At the front of each of a soldering gun's two current-carrying tubes sits a socket that clamps one leg of the replaceable copper tip and passes 430 A into it. The tube has a 10 mm outside and a 7 mm bore, and its twin lies 12.5 mm away, centre to centre. The tip's 2.5 mm wire arrives on the axis and ends in a sideways hook reaching 5 mm from the axis. A hollow nut with an M8 x 0.75 thread, tightened to 1 N m, reaches 5.1 mm into the socket and must press the hook home. The socket is brazed to its tube and plated, 300,000 a year.

I turn it from free-cutting brass C360 in one chucking and cross-drill it afterwards. An outside diameter of 11 mm leaves 1.5 mm of wall over the thread and a 1.5 mm gap to the twin, which must not touch because it would short the tip.

The thread runs 6.25 mm deep with a countersunk mouth, and the tapping hole ends in a flat floor at 7.4 mm. A 3.2 mm side hole, 6 mm behind the front face, takes the hook. Its edge passes the floor by 0.2 mm and so leaves a shallow groove, and the nut squeezes the wire into that.

The rear spigot is 6.8 mm across and 5 long, for a 0.1 mm braze gap in the tube. A 3.2 mm bore runs through it and lets the tube drain.

The part in OpenSCAD (millimetres):

```openscad
// Collar. Along z from its front face; thread M8 x 0.75. The side hole runs on as a
// groove in the flat floor, and the nut squeezes the tip's hook into it.

$fn = 96;

COLLAR_D = 11;
COLLAR_L = 10.5;
SIDE_HOLE_D = 3.2;
SIDE_HOLE_AT = 6;
SPIGOT_D = 6.8;
SPIGOT_L = 5;
THREAD_D = 8;
THREAD_L = 6.25;
TAP_DRILL = 7.2;
TAP_DRILL_L = 7.4;
MOUTH_D = 8.4;
CHAMFER = 0.5;

r = COLLAR_D / 2;
end = COLLAR_L + SPIGOT_L;

// A body of revolution about z through (r, z) corners.
module collar() {
    rotate_extrude()
        polygon([
            [MOUTH_D / 2, 0], [r - CHAMFER, 0], [r, CHAMFER], [r, COLLAR_L],
            [SPIGOT_D / 2, COLLAR_L], [SPIGOT_D / 2, end], [SIDE_HOLE_D / 2, end],
            [SIDE_HOLE_D / 2, TAP_DRILL_L], [TAP_DRILL / 2, TAP_DRILL_L], [TAP_DRILL / 2, THREAD_L],
            [THREAD_D / 2, THREAD_L], [THREAD_D / 2, (MOUTH_D - THREAD_D) / 2],
        ]);
}

module side_hole() {
    translate([0, 0, SIDE_HOLE_AT])
        rotate([0, -90, 0])
            cylinder(d = SIDE_HOLE_D, h = r + 1);
}

difference() {
    collar();
    side_hole();
}
```
